A terminal block's copper bar must be earthed to its rail when the block is hung on the right lip and swung down. Datum: rail middle, 6 mm below the lips' top face.

- Rail: edges x ±17.5 (±0.15), lips z 5 to 6 (±0.04).
- Bar: underside z 16.1, 0.8 thick, with a 2.7 x 1.3 slot at x 3.4; reachable from one side for joining.
- Housing: slot at least 1.2 wide, open below, x -24.4 to 19.7, roof z 12.9 left of x -9 (falling to 11 at x -22), then 15.1, falling to 11.4 at the right end; open up to the bar from x -0.3 to 7.1. One cheek has windows 1.9 wide, z 6.9 to 9.2, at x -6.3 and 7.7, to keep the part in.
- Release: a housing wall, x -23.4 to -22.2, lower edge z 2.2, moves outward and must free the left lip. Behind it is room up to z 3.6. The wall belongs to the housing's plastic catch, whose tip also hooks under the left lip, at x -16.7, z 4.8.
- Loads: 300 A for 1 s; 53 N lifting the left end.
- Sheet-metal webs at least 0.8 of the thickness.
- 1,000,000 a year.

The lips vary far less in thickness than the rail does in width, so the main contact pinches the right lip through its thickness. A fixed claw has a bead at z 5; a finger 12.4 mm long, from root to pad, has its pad at z 5.75. A 1 mm lip bends the finger by 0.25 mm, for an estimated 48 N.

That needs a spring metal which conducts: phosphor bronze, 1 mm thick, stamped flat and tinned. All springs bend in the plate's own plane, so they fit the narrow slot.

On the left, a long arm carries a claw that snaps under the lip. Its barb is too flat to cam open, but the arm is too weak to hold 53 N alone. The barb slopes 0.25 in 0.35, so the lip also pushes the claw outward, with 38 N before friction. The 53 N pass some 16 mm beside the arm's root and the 38 N some 9.3 mm below it, which leaves 53 x 16 - 38 x 9.3 = 495 N mm. On a section 1.6 mm deep and 1 mm thick that gives about 1,200 MPa, and friction adds to it, where hard phosphor bronze yields at about 600. The housing's catch must therefore take the pull, with its tip no more than 0.2 mm under the lip, so that the arm hardly bends. Holding 53 N needs a trial. The tail turns up behind the housing's wall, 0.1 mm away, and is drawn out with it.

Two lanced tabs, 1.5 mm square, snap into the windows. A neck 7 mm wide meets the bar. Above it an eye passes through the slot, and a punch spreads its two 0.8 mm legs 0.25 mm over the copper.

The model, in build123d:

```python
"""Earth foot. Origin: the brief's datum, at the middle of the plate's thickness. After fitting, a punch coins both legs of its eye, which splay into and over the current bar."""

from math import cos, radians, sin
from build123d import *

CORNER = 0.15
PLAY = 0.1
RAIL_EDGE, RAIL_LIP = 17.5, 1
SEAT = 6
LIP_UNDER = SEAT - RAIL_LIP
RECESS, HOOK_TIP = RAIL_EDGE + 2 * PLAY, RAIL_EDGE - 1
CATCH_TIP = 1 - RECESS
LIP_END = -24.3
BAR_T = 0.8
BAR_Z = 16.1
BAR_TOP = BAR_Z + BAR_T
FOOT_T, FOOT_TOP, NECK_W = 1, 14.6, 7
EYE_X, EYE_H, EYE_W = 3.4, 2.2, 2.6
EYE_HOLE_Z, EYE_HOLE_H, EYE_HOLE_W, EYE_R = BAR_TOP + 0.35, 2, 1, 0.4
EYE_SLOT, EYE_BITE = (EYE_W + PLAY, FOOT_T + 3 * PLAY), 0.04  # staking drives each leg into its end of the slot
SPLAY_W, SPLAY_H = 3.2, 1
COIN, COIN_DEPTH, COIN_PITCH, COIN_Z = (0.6, 0.55), 0.25, 2.15, BAR_TOP + 0.35
TAB, TAB_Z, TAB_RISE = 1.5, 7.6, 25  # square tabs, lanced from the plate, snap in over the sills of the windows
FINGER_X, FINGER_TOP, FINGER_END, PAD_X, FINGER_BITE = 2.5, 9.2, 16.2, 14.9, 0.25
FINGER_HUMP = 9.6  # makes up for the lanced tab
BEAD_R, PAD_R = 0.3, 2
FINGER = [(PAD_X - 1.7, SEAT, PAD_R), (PAD_X - 0.3, SEAT - FINGER_BITE, PAD_R), (PAD_X + 0.3, SEAT - FINGER_BITE, PAD_R), (FINGER_END, SEAT),
          (FINGER_END, 7), (9, FINGER_HUMP, 4), (FINGER_X, FINGER_TOP, 1), (FINGER_X, 11.3, 0.9)]
FIXED_CLAW = [(RECESS, 9.8, 1.6), (RECESS, LIP_UNDER - 0.6, 0.4), (HOOK_TIP + 1.5 * BEAD_R, LIP_UNDER, BEAD_R), (HOOK_TIP, LIP_UNDER, BEAD_R), (HOOK_TIP, 4.2),
              (RAIL_EDGE, 2.4), (19.5, 2.4), (19.3, 11.3, 6.8), (13.6, FOOT_TOP, 2)]
ARM_X, ARM_W, ARM_ROOT = -19.5, 1.2, -0.9
CLAW_TIP, CLAW_THROAT = (CATCH_TIP + PLAY / 2, 4.3, BEAD_R), (-17, 4.55, BEAD_R)
CLAW_TAIL, CLAW_TAIL_H = 0.8, 2.6
TAIL_X = LIP_END + CLAW_TAIL
ARM_TOP = [(-6.8, FOOT_TOP, 3), (-8.7, 12.6, 2), (ARM_X, 12, 3)]
SPRUNG_CLAW = [(ARM_X, CLAW_TAIL), (TAIL_X, CLAW_TAIL), (TAIL_X, CLAW_TAIL_H, 0.2), (LIP_END, CLAW_TAIL_H), (LIP_END, 0, 0.9), (-17.1, 0, 2.2),
               CLAW_TIP, CLAW_THROAT, (-RAIL_EDGE, 6.2, 1), (ARM_X + ARM_W, 7.4, 2)]
ARM_SLIT = [(ARM_X + ARM_W, 10.75, 2.1), (-7.9, 11.5, 3), (-5.9, 13.3, 3), (ARM_ROOT, 13, 0.8), (ARM_ROOT, 11.2, 0.8),
            (-4.8, 11.2), (-7, 9.9, 2), (-15.7, 9.5), (-16.2, 7.5, 1), (-16.2, SEAT)]
WINDOW_XS = (-6.3, 7.7)


def left(corners):
    """The same corners at the other end."""
    return [(-x, *rest) for x, *rest in reversed(corners)]


def profile(corners, radius=CORNER):
    """A face through the corners; those without a radius of their own take the common one."""
    with BuildSketch() as face:
        with BuildLine():
            FilletPolyline([c[:2] for c in corners], radius=[c[2] if len(c) > 2 else radius for c in corners], close=True)
        make_face()
    return face.sketch


def side(y):
    return Plane.XZ.offset(-y)


def along(angle):
    return Vector(cos(radians(angle)), sin(radians(angle)))


def foot_outline(staked=False):
    """The earth foot's corners, anticlockwise from the finger's pad."""
    shank, toe = EYE_SLOT[0] / 2 + EYE_BITE, SPLAY_W / 2
    splayed = [(shank, BAR_Z, 0), (shank, BAR_TOP, 0), (toe, BAR_TOP, 0), (toe, BAR_TOP + SPLAY_H / 2), (shank, BAR_TOP + SPLAY_H)]
    leg = splayed if staked else [(EYE_W / 2, BAR_Z, 0)]
    half = [(NECK_W / 2, FOOT_TOP), (NECK_W / 2, BAR_Z), *leg, (EYE_W / 2, BAR_TOP + EYE_H, EYE_R)]
    neck = [(EYE_X + x, *rest) for x, *rest in half + left(half)]
    return FINGER + FIXED_CLAW + neck + ARM_TOP + SPRUNG_CLAW + ARM_SLIT


staked = True

spread = EYE_SLOT[0] + 2 * EYE_BITE - EYE_W if staked else 0
root = Vector(0, TAB_Z + TAB / 2)
with BuildPart() as foot:
    with BuildSketch(Plane.XZ):
        add(profile(foot_outline(staked), FOOT_T / 2))
        with Locations((EYE_X, EYE_HOLE_Z)):
            RectangleRounded(EYE_HOLE_W + spread, EYE_HOLE_H, EYE_R, mode=Mode.SUBTRACT)
        with Locations([(x, TAB_Z) for x in WINDOW_XS]):
            Rectangle(TAB, TAB, mode=Mode.SUBTRACT)
    extrude(amount=FOOT_T / 2, both=True)
    with BuildSketch(*(Plane.YZ.offset(x) for x in WINDOW_XS)):
        with BuildLine():
            FilletPolyline(root + (0, FOOT_T / 2), root, root + along(-90 - TAB_RISE) * TAB, radius=FOOT_T)
        trace(line_width=FOOT_T)
    extrude(amount=TAB / 2, both=True)
    if staked:
        with BuildSketch(side(-FOOT_T / 2)), Locations((EYE_X, COIN_Z)), GridLocations(COIN_PITCH, 0, 2, 1):
            RectangleRounded(*COIN, CORNER)
        extrude(amount=-COIN_DEPTH, mode=Mode.SUBTRACT)

result = foot.part
```
